Inside a robot arm's hollow column, a frameless motor sits above a gear and turns its input. Please design the part that carries the motor's stator. Heights are from the column's inner floor, z = 0.

The gear's body, Ø74, stands up through the floor to z = 15.5, and the rotor runs on the gear's axis with only 0.6 mm of air gap. The stator is Ø70 and 10 long, with its lower end at z = 27; it is bonded in. Its windings, Ø66, reach 5 mm beyond each end. A lid with a Ø70 spigot, 2 deep, closes the top at z = 46. The floor offers four M4 threads on Ø82, at 45° to the axes, and the lid has matching holes. The motor's leads leave upward at 180° and need a way 12 wide.

Everything is lowered through a Ø94 opening. Peak motor torque is 2.1 N m. Yearly need: 60.

With a 0.6 mm air gap, centring decides the shape. The housing is a 46 mm long ring, turned from 6061 tube, whose lower bore of Ø74.04 fits over the gear's own body. The stator's seat above it is Ø70.05, which leaves 0.05 mm for the adhesive. Between them the bore narrows to Ø68: this makes a 1 mm ledge that sets the stator's height and still clears the windings by 1 mm.

The outside is Ø90, so the ring passes the opening with 2 mm all round. That leaves an 8 mm wall at the gear end, and the four Ø4.5 holes run in the middle of it for the full length. Long screws can then clamp lid and housing to the floor together.

Torque is no concern: 2.1 N m is 13 N at each screw. A slot 12 wide and 9 deep, milled into the top edge, lets the leads out.

CAD program (OpenSCAD, mm):

```openscad
// Waist motor housing. The column's inner floor, z = 0 in the brief, lies at z = 236 here.

$fn = 96;
eps = 0.01;

CLEARANCE_M4 = 4.5;  // ISO 273 medium

// Hollow strain wave unit with its own crossed roller bearing; the flange seats on z = 0, the output looks up.
WAIST_GEAR_BODY_D = 74;
WAIST_GEAR_OUT_Z = 19;
WAIST_GEAR_LENGTH = 51.5;
WAIST_GEAR_IN_Z = WAIST_GEAR_OUT_Z + 1 - WAIST_GEAR_LENGTH;

// Frameless 48 V motor; the stack stands on z = 0.
WAIST_MOTOR_D = 70;
WAIST_MOTOR_STACK = 10;

SLIP = 0.04;
GLUE_GAP = 0.05;
CAP_TOP = 207;
WAIST_SEAT = CAP_TOP + WAIST_GEAR_OUT_Z;
WAIST_FLOOR = WAIST_SEAT + 10;
WAIST_INPUT = WAIST_SEAT - WAIST_GEAR_IN_Z;
WAIST_STACK_Z = WAIST_INPUT + 5.5;
LID_Z = WAIST_INPUT + 24.5;
LID_T = 8;
MOTOR_RING_D = 90;
LID_TOP = LID_Z + LID_T;
MOTOR_RING_SCREW_CIRCLE = 82;
MOTOR_RING_SCREW_COUNT = 4;
LEAD_NOTCH_R = 33;
LEAD_NOTCH_WIDTH = 12;
LEAD_NOTCH_Z = WAIST_STACK_Z + WAIST_MOTOR_STACK;
MOTOR_RING_CHAMFER = 0.5;
MILL_R = 3.2;


// Half section of the turned piece as (r, z).
module motor_ring_section() {
    c = MOTOR_RING_CHAMFER;
    gear_r = (WAIST_GEAR_BODY_D + SLIP) / 2;
    ring_r = MOTOR_RING_D / 2;
    motor_r = (WAIST_MOTOR_D + GLUE_GAP) / 2;
    ledge_r = (WAIST_MOTOR_D - 2) / 2;

    polygon([
        [gear_r, WAIST_FLOOR + c], [gear_r + c, WAIST_FLOOR],
        [ring_r - c, WAIST_FLOOR], [ring_r, WAIST_FLOOR + c],
        [ring_r, LID_Z - c], [ring_r - c, LID_Z],
        [motor_r + c, LID_Z], [motor_r, LID_Z - c],
        [motor_r, WAIST_STACK_Z], [ledge_r, WAIST_STACK_Z],
        [ledge_r, WAIST_INPUT - 4], [gear_r, WAIST_INPUT - 4]
    ]);
}

// The waist motor's leads rise through it.
module lead_notch() {
    length = MOTOR_RING_D / 2 - LEAD_NOTCH_R + 4;

    translate([-LEAD_NOTCH_R - length, -LEAD_NOTCH_WIDTH / 2, LEAD_NOTCH_Z])
        linear_extrude(LID_TOP - LEAD_NOTCH_Z)
            offset(r = MILL_R) offset(delta = -MILL_R)
                square([length, LEAD_NOTCH_WIDTH]);
}

module screw_holes() {
    for (k = [0 : MOTOR_RING_SCREW_COUNT - 1])
        rotate([0, 0, 45 + 360 * k / MOTOR_RING_SCREW_COUNT])
            translate([MOTOR_RING_SCREW_CIRCLE / 2, 0, WAIST_FLOOR - eps])
                cylinder(d = CLEARANCE_M4, h = LID_Z - WAIST_FLOOR + 2 * eps);
}

difference() {
    rotate_extrude($fn = 240) motor_ring_section();
    lead_notch();
    screw_holes();
}
```
